Two gears of a steering servo turn on this fixed pin, one above the other. Take the seat in the aluminium deck as z = 0.

Below the seat is a hole of 2.00 mm, 2.5 mm deep; its 1.9 mm pilot goes 0.5 mm deeper. Round the hole is a recess of 3.4 mm, 0.3 mm deep. The pin must stay fixed here and set the height of the lower gear, whose underside runs at z 0.4. Both gears have 2.00 mm bores and want 0.03 mm of play; the upper one ends at z 8.7. A bush with a 2.00 mm bore steadies the top from z 8.8 to 11.2, and the blind hole above it ends at z 11.9. The cover with the bush is fitted last, over the pin.

At stall the upper gear pushes sideways with 234 N at z 4.8 and 85 N at z 7.85; take both in the same direction. Speeds reach 5,950 rpm, in grease. Yearly need: 3,000.

Bending decides the steel. Held at the seat and in the middle of the bush, 10 mm apart, the pin takes (234 x 5.2 + 85 x 2.15) / 10 x 4.8 = 670 N·mm. Its 1.97 mm section has a modulus of 0.75 mm³, so the stress is about 900 MPa. Hardened 100Cr6 bears that with room to spare and gives the gears a hard surface to run on. The pin is turned, hardened and ground.

Ground in two sizes, it does both jobs: the foot is 2.01 mm, a press fit in the deck, and the running length is 1.97 mm, which gives the play asked for.

Between them is a collar, 3.2 mm across and 0.4 mm thick. It stops the press at the right depth and is the thrust face for the lower gear, so no shim is needed. The top reaches z 11.5, through the whole bush. Both ends have 0.3 mm chamfers to find their holes.

The model, in FreeCAD:

```python
"""Centre pin."""

import FreeCAD as App
import Part
from FreeCAD import Vector

LEAD_IN = 0.3
WELL_Z = 17.4
FIRST_FACE = 0.8
FIRST_Z = WELL_Z + 0.2
FIRST_STUB = 0.9
FIRST_PINION_Z = FIRST_Z + FIRST_FACE - FIRST_STUB
PIN_BORE = 2
PIN_PLAY = 0.03
PIN_GRIP = 0.01
PIN_TOP = 28.6
COLLAR_D = 3.2
COLLAR_T = 0.4
CENTRE_FOOT = 2.5
CENTRE_SEAT_Z = FIRST_PINION_Z - COLLAR_T


def rim_at(shape, z):
    return [e for e in shape.Edges if abs(e.CenterOfMass.z - z) < 1e-4]


foot = CENTRE_FOOT
seat = CENTRE_SEAT_Z

pin = Part.makeCylinder((PIN_BORE + PIN_GRIP) / 2, foot, Vector(0, 0, -foot))
pin = pin.fuse(Part.makeCylinder(COLLAR_D / 2, COLLAR_T)).removeSplitter()
pin = pin.fuse(Part.makeCylinder((PIN_BORE - PIN_PLAY) / 2, PIN_TOP - seat)).removeSplitter()
pin = pin.makeChamfer(LEAD_IN, rim_at(pin, -foot) + rim_at(pin, PIN_TOP - seat))

result = pin
Part.show(result)
```
